- Job: the cross-member at the rear of a clear acrylic hood, 840 wide and about 10 kg in all, lifted by hand from the front.
- Datum: the hood's middle, the underside of its top sheet and that sheet's rear edge; mm.
- Top sheet: 6 thick, bears on the bar from above.
- Two hinge arms, 12.7 wide, come up from below at x ±388. M5 screws go down through sheet and bar into each, 9 and 29 ahead of the rear edge. The arms can be made to suit the bar's height, up to 40.
- Two side plates stand at the ends, with their inner faces at x ±409.2. Each has M5 screws 7 and 31 ahead of the rear edge, 11.1 below the sheet.
- Loads: the hood's weight gives about 40 Nm about the hinges, half on each side. Their axis lies 150 behind the sheet's rear edge. If someone lifts at one corner, up to 20 Nm passes from side to side.
- In full view. 300 a year.

The bar must keep both sides of the hood moving together, so twist is the hard case. A flat bar of 38.1 × 22.2 mm in 6063 twists by about 0.4° when 20 Nm passes over the 776 mm between the arms. Sagging is small: some 30 N of top sheet bends it by less than 0.1 mm.

That section is sold as flat bar, so the piece is sawn to 818.5 mm, drilled and coated. Aluminium keeps it at 1.9 kg, close to the hinges, where it adds only about 3 Nm.

The width holds both screw rows, 20 mm apart over the arms and 24 mm apart at the ends. Spread like this, each pair resists the hood's turning moment instead of leaving it to friction. Four 5.5 mm holes go right through for the arms' screws. At each end two M5 threads run in 13 mm at mid height, and stop 5.5 mm short of the nearest through hole.

The model, in CadQuery:

```python
"""Hood bar; x from the hood's middle, y toward the rear, z up. The top sheet's rear edge lies at y = 440, its underside at z = 534."""

import cadquery as cq

CLEAR = {2.5: 2.9, 3: 3.4, 4: 4.5, 5: 5.5, 6: 6.6, 8: 9}  # ISO 273 clearance holes


def both(size, middle=0):
    return [middle - size, middle + size]


PLATE = 4.76
WIDTH = 840
HOOD_THICK = 6
HOOD_TOP = 540
HOOD_BACK = 440
HOOD_BAR = (38.1, 22.225)
HOOD_BAR_Z = HOOD_TOP - HOOD_THICK - HOOD_BAR[1]
STAY_X = WIDTH / 2 - HOOD_THICK
STAY_Z = HOOD_BAR_Z + HOOD_BAR[1] / 2
STAY_SCREW_YS = both(12, HOOD_BACK - HOOD_BAR[0] / 2)
HOOD_ARM_X = 388
KNOBS = [(x, y) for x in both(HOOD_ARM_X) for y in (HOOD_BACK - 29, HOOD_BACK - 9)]

bar = (
    cq.Workplane("XY")
    .box(2 * (STAY_X - PLATE), *HOOD_BAR)
    .translate((0, HOOD_BACK - HOOD_BAR[0] / 2, STAY_Z))
    .faces(">Z")
    .workplane(origin=(0, 0, 0))
    .pushPoints(KNOBS)
    .hole(CLEAR[5])
)
for side in (-1, 1):
    bar = bar.cut(
        cq.Workplane("YZ", origin=(side * (STAY_X - PLATE), 0, 0))
        .pushPoints([(y, STAY_Z) for y in STAY_SCREW_YS])
        .circle(5 / 2)
        .extrude(-side * 13)
    )

result = bar
```
